- A gearmotor hangs on the shaft that it turns, in a robot's platform lift. This part stops its case from turning with the shaft.
- Datum: the shaft's centre, on the gearbox's side face.
- The face has a 50 mm round spigot, 2.5 mm high, and four M6 threads on a 65 mm circle, at 45° to the horizontal.
- The anchor is a fixed 16 mm round bar, parallel to the shaft, at the same height and 86 mm away.
- A bought polyurethane bush fits on that bar. It is 30 mm outside and made for 5 mm plate.
- Torque: 52 N m in normal lifting, 120 N m peak, both ways.
- The floor plate is 45 mm below the shaft's centre.
- Indoor, dry. 300 a year.

At peak torque the anchor takes 120/0.086 = 1.4 kN, across the arm and in its own plane. A flat plate is stiff that way, so I cut the arm from 5 mm S235, the thickness that the bush asks for, and zinc it.

The outline is two circles joined by straight tangents. The large one is 84 mm across: it surrounds the screw holes with 6 mm of metal and stays 3 mm above the floor plate. The small one is 44 mm, which leaves 7 mm round the 30 mm eye.

In the solid part between the holes, 50 mm from the shaft, the arm is about 62 mm wide. There 1.4 kN × 36 mm = 50 N m give 15 MPa, so it hardly bends.

The 50.3 mm hole centres the arm on the gearbox's spigot. The four M6 screws, in 6.6 mm holes, pass on the torque: 120/0.0325/4 = 0.9 kN each at the peak. Each also takes a quarter of the anchor's 1.4 kN, 0.35 kN, which brings the two nearest the bar to 1.2 kN. The soft bush takes up small errors in the bar's position, so nothing needs machining after the laser.

The part in CadQuery (millimetres):

```python
"""Torque arm."""

import math
import cadquery as cq

CLEAR = {3: 3.4, 4: 4.5, 5: 5.5, 6: 6.6, 8: 9}
CHAIN_PITCH = 12.7
CHAIN_LINKS = 62
SPROCKET_TEETH = 16
SHAFT_GAP = (CHAIN_LINKS - SPROCKET_TEETH) * CHAIN_PITCH / 2
SPACER_Y = 60
GEAR_SPIGOT, GEAR_PCD = 50, 65
TORQUE_ARM_T, TORQUE_ARM_L, TORQUE_ARM_ENDS, TORQUE_EYE = 5, SHAFT_GAP / 2 - SPACER_Y, (84, 44), 30


def polar(r, angle):
    return r * math.cos(math.radians(angle)), r * math.sin(math.radians(angle))


GEAR_SCREWS = [polar(GEAR_PCD / 2, 45 + 90 * k) for k in range(4)]  # x, y

big, small = (d / 2 for d in TORQUE_ARM_ENDS)
slope = 90 + math.degrees(math.asin((big - small) / TORQUE_ARM_L))
hub, eye = polar(big, slope), polar(small, slope)
arm = (
    cq.Workplane("XY")
    .moveTo(*hub)
    .lineTo(eye[0] - TORQUE_ARM_L, eye[1])
    .threePointArc((-TORQUE_ARM_L - small, 0), (eye[0] - TORQUE_ARM_L, -eye[1]))
    .lineTo(hub[0], -hub[1])
    .threePointArc((big, 0), hub)
    .close()
    .pushPoints([(-TORQUE_ARM_L, 0)])
    .circle(TORQUE_EYE / 2)
    .pushPoints([(0, 0)])
    .circle(GEAR_SPIGOT / 2 + 0.15)
    .pushPoints(GEAR_SCREWS)
    .circle(CLEAR[6] / 2)
    .extrude(TORQUE_ARM_T)
)

result = arm
```
